Five upright round bars of 18 mm diameter carry a bag gripper's tines, and this piece keeps them at their 125 mm pitch low down, where they would otherwise spread. It lies across their outer side, 145 mm above the tines' underside, and M6 U-bolts hold it, each with legs 12 mm to either side of its upright and standing 16 mm proud of it, to take a nut 7 mm high. The bag can push sideways with 250 N, the tie may be no longer than the 604 mm bar above it, and 12 are needed a year.

The sideways push runs along the tie, so a thin flat strip is stiff in the direction that matters. I use 304, 25 × 4 mm. Across a hole it keeps (25 − 6.6) × 4 = 74 mm², and 250 N gives 3.4 MPa.

Thickness is set by the U-bolts. Strip and nut take 11 mm of the 16 mm, which leaves a few turns of thread beyond the nut.

Laser cutting makes the outline and the ten 6.6 mm holes in one pass, so the pitch comes from the machine and not from marking out. The strip is 560 mm long and ends 18 mm past the outer holes, with 4 mm corner radii. Clamping avoids welding or drilling the uprights near their bends.

The part in FreeCAD (millimetres):

```python
"""Tie bar, drawn lying flat about its middle: x runs across the uprights, and z = 0 is the face that lies against them."""

import FreeCAD as App
import Part
from FreeCAD import Vector

BOTH = (-1, 1)
CLEARANCE = {4: 4.5, 5: 5.5, 6: 6.6, 8: 9, 10: 11, 12: 13.5}
TINE_D = 18
TINE_PITCH = 125
TINE_COUNT = 5
TINE_Y = [(k - (TINE_COUNT - 1) / 2) * TINE_PITCH for k in range(TINE_COUNT)]
TIE_L = 560
TIE_W = 25
TIE_T = 4
U_BOLT_SPAN = TINE_D + 6


def round_holes(shape, points, d):
    return shape.cut([Part.makeCylinder(d / 2, TIE_T + 2, Vector(x, y, -1)) for x, y in points])


U_BOLT_Y = [y + a * U_BOLT_SPAN / 2 for y in TINE_Y for a in BOTH]

bar = Part.makeBox(TIE_L, TIE_W, TIE_T, Vector(-TIE_L / 2, -TIE_W / 2, 0))
bar = bar.makeFillet(4, [e for e in bar.Edges if e.BoundBox.ZLength > TIE_T / 2])
bar = round_holes(bar, [(y, 0) for y in U_BOLT_Y], CLEARANCE[6])

result = bar
Part.show(result)
```
